In the bowl of a plate developer, a flat baffle lies over the exhaust's mouth. Two identical posts carry it; design one.

All heights are from the top of the bowl's floor. The floor is 304 sheet, 1.21 mm thick, with a 6 mm hole for each post, and must stay watertight. The exhaust's mouth, 23 mm in bore, stands at 20 mm, and the gap between it and the baffle must not be tighter than the bore. The baffle is 1.21 mm thick and weighs 0.14 kg. An M4 × 8 button screw, with a head 2.2 mm high, holds it on each post. Above this, a chuck turns at up to 6,000 rpm, with its underside at 32.8 mm.

Users unscrew the baffle every day to wash the bowl, so the post must stay behind and stand firm. It is wetted by developer and water. With two in each machine, we need 300 a year.

The height has a limit on either side. The exhaust's bore has 415 mm², so the gap around its mouth must be at least 415 / (π × 23) = 5.7 mm, which puts the baffle at 25.7 mm or higher. Baffle and screw head add 3.4 mm, and the chuck is at 32.8 mm, so 29.4 mm is the top limit. I choose 27 mm, which leaves 7 mm for the air and 2.4 mm under the chuck.

A spigot of 5.9 mm locates the post in the floor's hole. It is 2 mm long and comes out 0.8 mm below, where it can be welded tight. The body is 10 mm across, so a shoulder 2 mm wide sets it upright on the sheet.

The M4 thread is 9 mm deep. The screw enters by 6.8 mm and clamps the baffle before it reaches the end.

The post is turned from 304 bright bar, which suits both the weld and the developer.

CAD program (OpenSCAD, mm):

```openscad
// Baffle post.

$fn = 96;

M4 = [4, 0.7, 3.3];  // thread, pitch, core
BOWL_DEPTH = 66;
BAFFLE_DROP = 39;
BAFFLE_POST_D = 10;
BAFFLE_SPIGOT = 6;
eps = 0.01;

// A core hole runs on under the tap's tip.
function core_depth(thread, depth) = depth + round(16 * thread[1]) / 10;

// A blind thread, down from the origin.
module tapped_hole(thread, depth) {
    drilled = core_depth(thread, depth);
    translate([0, 0, -depth])
        cylinder(d = thread[0], h = depth + eps);
    translate([0, 0, -drilled])
        cylinder(d = thread[2], h = drilled + eps);
}

high = BOWL_DEPTH - BAFFLE_DROP;

difference() {
    union() {
        cylinder(d = BAFFLE_POST_D, h = high);
        translate([0, 0, -2])
            cylinder(r = BAFFLE_SPIGOT / 2 - 0.05, h = 2 + eps);
    }
    translate([0, 0, high])
        tapped_hole(M4, 9);
}
```
